A meter hangs on a 35 mm hat rail by fixed hooks at the top. At the lower lip a sliding catch must snap in, take up all play and let go by screwdriver. 50,000 a year; -25 to +55 °C.

Datum: rail centre, y up, z forward from the case's rear plane; mm.
- Lip: edge at y -17.5, between z 3 and 4. It arrives from behind.
- Guide slot in the case: 13.4 wide, z 1.4 to 3.3. In front of and behind this slot only a 9.4 wide channel is free near the lip, from z 0 to 9.5.
- Spring: diameter 6, axis z 6.3, from a case rib at y -33 to the catch at y -20.6; 10 N at rest, 15 N drawn back.
- That rib is 16.4 wide, and the guide slot runs through it. It ends at y -34.5 and may serve as a stop. Two ribs, 3.2 to 5.0 off centre, end the stroke at y -22.8.
- Drawn back, nothing passes y -43.

The catch slides dry in plastic guides and has to snap into place, so it is acetal, moulded in an open-and-shut tool.

A 1.6 mm plate runs in the slot. Its 9 mm nose has a ramp at the rear: the arriving lip pushes it back with about 15 x 1.9 / 2.3 = 12 N, friction aside. In front of the ramp a 15° wedge rises from z 2.8. The spring drives it behind the lip until it is tight. This also presses the plate back 0.1 mm onto the slot's rear face. On a 1 mm lip it then engages (0.2 + 0.1) / tan 15° = 1.1 mm, which is little but free of play.

A post takes the spring and meets the two ribs after 2.2 mm. The tip needs 1.75 mm to clear a centred lip.

Two arms, 11.5 mm long and 1.5 mm wide, carry barbs that catch behind the spring's rib. They bend 0.7 mm on entry: 1.5 x 1.5 x 0.7 / 11.5² = 1.2% strain. The tail has a 5 x 4 mm eye for the screwdriver and ends at y -42.4 when drawn back.

CAD program (CadQuery, mm):

```python
"""Rail latch."""

from math import radians, tan
import cadquery as cq

FLOOR = 9.5
WALL, DRAFT, PLAY = 1.5, 0.6, 0.2
RAIL_Z = 4
RAIL_RECESS = 35.3
RAIL_SLOT = 1.1
HOOK_Z = RAIL_Z - RAIL_SLOT
LATCH_W = 13
LATCH_NOSE = 9
LATCH_Z = 1.5
LATCH_T = 1.6
LATCH_END = -40.2
LATCH_REACH, LATCH_TIP, LATCH_WEDGE = 1.9, 2.8, 15
SPRING_D = 6
SPRING_FROM = -33
SPRING_TO = -20.6
SPRING_Z = FLOOR - PLAY - SPRING_D / 2

tip, arm, barb = LATCH_REACH - RAIL_RECESS / 2, 1.5, LATCH_W / 2 + PLAY + 0.7
front, root, catch, post = -RAIL_RECESS / 2 - 0.1, -23, SPRING_FROM - WALL, SPRING_TO + WALL / 2
crest = LATCH_TIP + (tip - front) * tan(radians(LATCH_WEDGE))
edge, neck = LATCH_W / 2, LATCH_W / 2 - arm - 1.1

plate = (
    cq.Workplane("XY", origin=(0, 0, LATCH_Z))
    .polyline([(0, front), (edge, front), (edge, catch), (barb, catch), (barb, catch - 0.5), (edge - 0.3, catch - 2.5),
               (edge - arm, catch - 2.5), (edge - arm, root), (neck, root), (neck, LATCH_END), (0, LATCH_END)])
    .mirrorY()
    .extrude(LATCH_T)
)

# eye for a screwdriver, which comes in aslant and levers on the floor's edge
eye = (
    cq.Workplane("XY", origin=(0, LATCH_END + 3.4, LATCH_Z))
    .rect(5, 4)
    .extrude(LATCH_T)
    .edges("|Z")
    .fillet(0.5)
)

nose = (
    cq.Workplane("YZ")
    .polyline([(post, crest), (front, crest), (tip, LATCH_TIP), (tip, LATCH_TIP - 0.5), (tip - 1.9, 0),
               (SPRING_TO, 0), (SPRING_TO - 1, LATCH_Z), (post, LATCH_Z)])
    .close()
    .extrude(LATCH_NOSE / 2, both=True)
)

spring_post = (
    cq.Workplane("XY", origin=(0, post, HOOK_Z))
    .rect(LATCH_NOSE, WALL)
    .extrude(SPRING_Z + SPRING_D / 2 - HOOK_Z, taper=DRAFT)
)

result = plate.cut(eye).union(nose).union(spring_post)
```
